Two air pistons in a gripper are kept in step by a pinion between them. This part is the toothed bar on each piston; 800 are needed a year.

Datum: the piston's axis and mid-length.
- Pinion: module 1, 18 teeth, 20°, 11 mm wide, its centre 22 mm from the axis.
- Travel: 40 mm either way, plus 1 mm into the buffers.
- Piston: aluminium, in a 32 mm bore. The milled seat has its floor 6 mm from the axis and is 137 × 10.1 mm with 4.2 mm corner radii. It offers a 4 mm pin hole at 52.5 mm and M3 threads at ±59 mm.
- Load: up to 643 N along the teeth when one jaw is blocked.
- The pinion is dropped in sideways to the teeth at assembly.
- 5 to 80 °C, greased, two million cycles.

The pinion's tips reach into the teeth 6 mm either side of its centre, so teeth are needed over 82 + 12 = 94 mm. I cut 31 gaps, which span 96.5 mm. The bar is 128 mm long, because the seat's corner radii leave only 128.6 mm of full width.

It is 10 mm wide and 8 mm thick, which puts the pitch line 13 mm from the piston's axis, where the pinion wants it. A tooth sees about 643 / (10 × 0.485) = 133 MPa. Wear over two million cycles matters more, so I use 42CrMo4, mill the bar, cut the teeth and harden them by induction. The back is ground to seat flat.

One dowel takes the force at 643 / 12.6 = 51 MPa in shear. A second would fight the aluminium, which outgrows the steel when warm. The dowel's hole is blind, so the dowel can't creep out into the bore. Two M3 screws are sunk below the tooth tips, and 0.8 mm chamfers guide the pinion in.

The model, in build123d:

```python
"""Rack. Its back is at y = 0, which lies 6 mm from the piston's axis, and its teeth look toward +y; x runs from the piston's mid-length."""

import math
from build123d import *

CLEAR = {2: 2.4, 3: 3.4, 4: 4.5, 5: 5.5}
COUNTERBORE = {3: 6, 4: 8, 5: 9.5}
POINT = 140
LEAD = 0.3  # lead-in of seats and pins
REAM_STOCK = 0.2  # the drill is so much under a reamed hole
MODULE = 1
PRESSURE = 20
TOOTH_LEAD = 0.8  # the teeth's ends are chamfered, to slide into mesh
RACK_L, RACK_W, RACK_T, RACK_GAPS = 128, 10, 8, 31
RACK_PIN_X = 52.5
RACK_SCREW_X = 59
RACK_SINK = 3.3
PIN_D = 4
RACK_REAM = 4.5
RACK_PIN_DRILL = 5.5
FRONT = (0, -1, 0)
REAR = (0, 1, 0)
BELOW = (Align.CENTER, Align.CENTER, Align.MAX)


def facing(out, point):
    """A place on a face that looks that way."""
    return Plane(point, z_dir=out).location


def on_face(out, *points):
    return Locations(*[facing(out, point) for point in points])


def bore(d, deep, lead=0):
    """A flat-bottomed hole at each place, with its lead-in."""
    Cylinder(d / 2, deep, align=BELOW, mode=Mode.SUBTRACT)
    if lead:
        Cone(d / 2, d / 2 + lead, lead, align=BELOW, mode=Mode.SUBTRACT)


def drilled(d, deep, point=POINT):
    """A hole that ends in the drill's point."""
    bore(d, deep)
    with Locations((0, 0, -deep)):
        Cone(0, d / 2, d / 2 / math.tan(math.radians(point / 2)), align=BELOW, mode=Mode.SUBTRACT)


def counterbored(m, sink, through):
    bore(COUNTERBORE[m], sink)
    bore(CLEAR[m], through)


slope, line = math.tan(math.radians(PRESSURE)), RACK_T - MODULE
half = math.pi * MODULE / 4
gap = [(half - 1.25 * MODULE * slope, line - 1.25 * MODULE), (half + MODULE * slope, RACK_T)]
with BuildPart() as rack:
    with BuildSketch():
        Rectangle(RACK_L, RACK_T, align=(Align.CENTER, Align.MIN))
    extrude(amount=RACK_W / 2, both=True)
    chamfer(rack.edges().group_by(Axis.Y)[-1], TOOTH_LEAD)
    with BuildSketch():
        with GridLocations(math.pi * MODULE, 0, RACK_GAPS, 1):
            Polygon(*gap, *[(-x, y) for x, y in reversed(gap)], align=None)
    extrude(amount=RACK_W / 2, both=True, mode=Mode.SUBTRACT)
    with on_face(FRONT, (RACK_PIN_X, 0, 0)):  # blind, so that the dowel can't creep out into the bore
        bore(PIN_D, RACK_REAM, lead=LEAD)
        drilled(PIN_D - REAM_STOCK, RACK_PIN_DRILL)
    with on_face(REAR, *[(x, RACK_T, 0) for x in (-RACK_SCREW_X, RACK_SCREW_X)]):
        counterbored(3, RACK_SINK, RACK_T)

result = rack.part
```
